Inside a sealed derailleur drive, this part holds the motor and the rear ends of three gear shafts. Datum: the output shaft's axis, and the face of two casing posts. The posts have 3.4 mm spigots, 17.7 mm inboard and 13.2 mm up, and 4.1 mm outboard and 5.2 mm down; screws pass through them from a circuit board 1.65 mm behind the face. Three casing ribs, level with the face, also carry this part: 26.1 mm inboard and 15.1 up, 16.5 inboard and 9.5 down, and 6.3 outboard and 1.9 up. Journals: output, 4.47 mm, ending 0.35 mm ahead of the face, with a 3 mm magnet on its end that reaches 1.25 mm behind the face, for a sensor on the board; middle, 12.0 mm inboard and 0.3 up, 1.97 mm, from 7.2 to 10.3 mm ahead; worm wheel, 22.8 inboard and 1.3 up, 1.97 mm, from 0.3 to 3.8 mm ahead. The motor (12 × 10 × 20 mm) lies across, its axis 9.4 mm up and 5.05 ahead, from 15 mm inboard to 5 outboard. A 5 × 1.5 mm ball bearing on its shaft, 27.1 to 28.6 mm inboard, takes 7 N of thrust; a casing rib shuts it in from the front. Journals load it with up to 45 N. A 5 mm socket in the rear cover reaches 2.05 mm ahead of the face, 16.6 mm inboard and 5.4 down. Its leads meet the board 11.1 mm inboard, 4.9 and 7.6 down; the motor's, 4.4 mm outboard, 5.9 and 12.4 up. Yearly: 60,000.

Worm and gears mesh well only if motor and bearings keep their distances, so one moulding holds the motor, its ball bearing and the gears' rear bearings. PBT with 30% glass is stiff and keeps its size; the slow steel journals run directly in it.

The base is a 1.3 mm plate on the casing's posts and ribs. A round hole locates it on the spigot near the output shaft and a slot on the far one, so shrinkage cannot make it bind.

Bearing bosses stand forward to each journal; the output's bore runs right through, for the magnet. The middle one is the longest at 10.2 mm; 45 N near its end gives about 48 MPa at its 4.4 mm root, well within the material's strength. The plate round that root is the weak place: the same 390 N mm would bend its 1.3 mm to about 100 MPa (6 × 390 / (2π × 2.2 × 1.3²)) if it ran on all round, and the opening for the socket's leads, 1.9 mm below the root, makes that worse. This is too near the material's 130 MPa or so for a load that returns with hard shifts. Before it is made, the plate must be built up in front to 2.5 mm in a band 8 mm high, level with this boss and running from the worm wheel's boss to the output's, with the socket's opening kept clear. The band's upper edge, 22.8 mm long, can then pass the whole moment into the thin plate at about 61 MPa on average (6 × 390 / (22.8 × 1.3²)).

The motor's flat side lies on the plate, in two saddles and between two end stops, where it can be glued. The ball bearing drops into a slot from the front, and lips on both sides touch only its outer ring. Low pads behind carry the board, and openings let the socket, its leads and the motor's through.

CAD program (CadQuery, mm):

```python
"""Gear carrier. x runs rearward, y outboard, z up, from an origin outside this part.

The brief's datum lies at x = 28.55 (the posts' face), y = 33.55, z = 16.94 (the output shaft's axis).
"""

from math import asin, atan2, cos, degrees, dist, radians, sin, tan
import cadquery as cq


def polar(r, angle, at=(0, 0)):
    return at[0] + r * cos(radians(angle)), at[1] + r * sin(radians(angle))


def heading(p, q):
    return degrees(atan2(q[1] - p[1], q[0] - p[0]))


END_PLAY = 0.15
WORM_M = 0.3
WORM_D = 5.4
WHEEL_Z = 36
MODULE = 0.4
PINION_Z = 10
MIDDLE_Z = 44
SECTOR_Z = 50
MOTOR_X = 23.5
MOTOR_Y = 18.6
MOTOR_Z = 26.3
MOTOR_D = 12
MOTOR_FLATS = 10
MOTOR_L = 20
BEARING_Y, BEARING_D, BEARING_W = 5, 5, 1.5  # ball bearing 682 at the shaft's end takes the worm's thrust both ways
WHEEL = (10.8, MOTOR_Z - (WORM_D + WORM_M * WHEEL_Z) / 2)
MESH_1, MESH_2 = -5, -1.5  # directions from axle to axle
MIDDLE = polar(MODULE * (PINION_Z + MIDDLE_Z) / 2, MESH_1, WHEEL)
OUTPUT = polar(MODULE * (PINION_Z + SECTOR_Z) / 2, MESH_2, MIDDLE)
MIDDLE_X = (16.4, 18.2)
WHEEL_X = (22.5, 24.5)
JOURNAL_D = 2
PINION_ENDS = (12.2, 28.3)
MIDDLE_ENDS = (10.8, 21.4)
SEAT_END = WHEEL_X[1] + 0.2
REAR_SHAFT_D = 4.5
SHAFT_END = 28.2
WALL = 1.5
DRAFT = 0.5
CASE_Y = (2, 42)
CASE_Z = (4.7, 34.4)
CASE = [(CASE_Y[0], CASE_Z[1], 1.7), (CASE_Y[0], 13.1, 1.7), (5, 13.1, 0.5), (15.2, CASE_Z[0], 5),
        (CASE_Y[1], CASE_Z[0], 5), (CASE_Y[1], CASE_Z[1], 5)]  # (y, z, corner radius)
CARRIER_X = MOTOR_X + MOTOR_FLATS / 2 + 0.05
BOARD_X = 30.2
CARRIER_T, POST_D, SPIGOT_D = 1.3, 4.4, 3.4
SOCKET = (17, 11.5)
SOCKET_D = 5
BOARD_SCREWS = [(15.9, 30.1), (37.7, 11.7)]
MOTOR_PADS, SOCKET_PADS = [(38, 22.8), (38, 29.3)], [(22.5, 12), (22.5, 9.3)]


def side(x):
    """Sketches are (y, z); extrusions go rearward."""
    return cq.Workplane("YZ", origin=(x, 0, 0))


def facing(y):
    """Sketches are (x, z); extrusions go toward the bicycle's frame."""
    return cq.Workplane("XZ", origin=(0, y, 0))


def outline(corners, inset):
    """Points and radii of an anticlockwise polygon of (u, v, radius), moved inward by inset."""
    points, radii = [], []
    for p, q, r in zip(corners[-1:] + corners, corners, corners[1:] + corners[:1]):
        turn = (heading(q, r) - heading(p, q) + 180) % 360 - 180
        points.append(polar(inset / cos(radians(turn / 2)), heading(p, q) + 90 + turn / 2, q))
        radii.append(q[2] - (inset if turn > 0 else -inset))
    return points, radii


def lobe(plane, p, r, q, s):
    """Two circles and what lies between their tangents."""
    lean = 90 - degrees(asin((r - s) / dist(p, q)))
    left, right = heading(p, q) + lean, heading(p, q) - lean
    return (
        plane.moveTo(*polar(r, left, p))
        .threePointArc(polar(-r, heading(p, q), p), polar(r, right, p))
        .lineTo(*polar(s, right, q))
        .threePointArc(polar(s, heading(p, q), q), polar(s, left, q))
        .close()
    )


def post(at, d, x0, x1):
    """A moulded boss of diameter d at its free end x1."""
    root = d + 2 * abs(x1 - x0) * tan(radians(DRAFT))
    return side(x0).moveTo(*at).circle(root / 2).extrude(x1 - x0, taper=DRAFT)


def journal_hole(at, d, mouth, floor):
    """For a shaft of diameter d, with a lead-in."""
    r, depth = d / 2 + 0.025, floor - mouth
    return (
        cq.Workplane("XY", origin=(mouth, *at))
        .polyline([(0, 0), (0, r + 0.3), (0.4, r), (depth, r), (depth, 0)])
        .close()
        .revolve(360, (0, 0), (1, 0))
    )


x, back, half, y = CARRIER_X, CARRIER_X + CARRIER_T, MOTOR_D / 2, BEARING_Y
bearings = [(WHEEL, JOURNAL_D, SEAT_END + END_PLAY, PINION_ENDS[1] + 0.3), (MIDDLE, JOURNAL_D, MIDDLE_X[1] + END_PLAY, MIDDLE_ENDS[1] + 0.4),
            (OUTPUT, REAR_SHAFT_D, SHAFT_END - 2.5, BOARD_X)]

points, radii = outline(CASE, WALL + 0.2)
carrier = side(x).polyline(points).close().extrude(CARRIER_T)
for point, radius in zip(points, radii):
    if radius > 0:
        corner = cq.selectors.NearestToPointSelector((x + CARRIER_T / 2, *point))
        carrier = carrier.edges("|X").edges(corner).fillet(radius)
carrier = carrier.cut(side(x).rect(100, 2 * (CASE_Z[0] + WALL + 0.8)).extrude(CARRIER_T))  # room for the gate below

for at, d, mouth, _ in bearings:
    carrier = carrier.union(post(at, d + 2.2, x, mouth))

# saddles of the motor
motor = facing(MOTOR_Y + MOTOR_L).moveTo(MOTOR_X, MOTOR_Z).circle((MOTOR_D + 0.05) / 2).extrude(MOTOR_L)
saddles = (
    side(x)
    .pushPoints([(start + 0.6, MOTOR_Z) for start in (MOTOR_Y + 1.5, MOTOR_Y + MOTOR_L - 6)])
    .rect(1.2, 2 * (half + 0.3))
    .extrude(-2.5)
    .cut(motor)
)
carrier = carrier.union(saddles)

# its end stops
stops = (
    side(x)
    .pushPoints([(start + 0.6, MOTOR_Z - 0.65) for start in (MOTOR_Y - 1.4, MOTOR_Y + MOTOR_L + 0.2)])
    .rect(1.2, 3.3)
    .extrude(-2.5)
)
carrier = carrier.union(stops)

# seat of the ball bearing; its lips touch the outer ring only
housing = [(y - 1.2, MOTOR_Z - 3.7), (y + 1.3, MOTOR_Z - 3.7), (y + BEARING_W + 1.1, MOTOR_Z - 2.9), (y + BEARING_W + 1.1, MOTOR_Z + 3.7), (y - 1.2, MOTOR_Z + 3.7)]
carrier = carrier.union(side(x).polyline(housing).close().extrude(MOTOR_X - 1.5 - x, taper=DRAFT))
for start, d, length in ((y + BEARING_W + 0.025, BEARING_D, BEARING_W + 0.05), (y + 3, 4, 5)):
    slot = lobe(facing(start), (MOTOR_X, MOTOR_Z), d / 2, (MOTOR_X - 5, MOTOR_Z), d / 2 + 0.2)
    carrier = carrier.cut(slot.extrude(length))

for at, d in (*[(at, POST_D + 0.6) for at in BOARD_SCREWS], ((9.5, 28.5), 2), ((26.5, 15), 2), ((34.5, 30.5), 2)):
    carrier = carrier.union(side(back).moveTo(*at).circle(d / 2).extrude(BOARD_X - back))
for at, d, mouth, end in (*bearings, *[(at, SPIGOT_D, x, BOARD_X) for at in BOARD_SCREWS]):
    carrier = carrier.cut(journal_hole(at, d, mouth, end))
ends = [polar(way, heading(*BOARD_SCREWS), BOARD_SCREWS[0]) for way in (-0.2, 0.2)]
carrier = carrier.cut(
    lobe(side(x), ends[0], SPIGOT_D / 2 + 0.025, ends[1], SPIGOT_D / 2 + 0.025).extrude(BOARD_X - x)
)  # the far spigot has a slot

lead_ways = [
    side(x).moveTo(*SOCKET).circle((SOCKET_D + 0.8) / 2).extrude(CARRIER_T),
    side(x)
    .moveTo(SOCKET[0], 8.1)
    .rect(SOCKET_PADS[0][0] + 1.3 - SOCKET[0], 13.2 - 8.1, centered=False)
    .extrude(CARRIER_T)
    .edges("|X")
    .fillet(1),
    *[lobe(side(x), at, 1, (42, at[1]), 1).extrude(CARRIER_T) for at in MOTOR_PADS],
]
for way in lead_ways:
    carrier = carrier.cut(way)

result = carrier
```
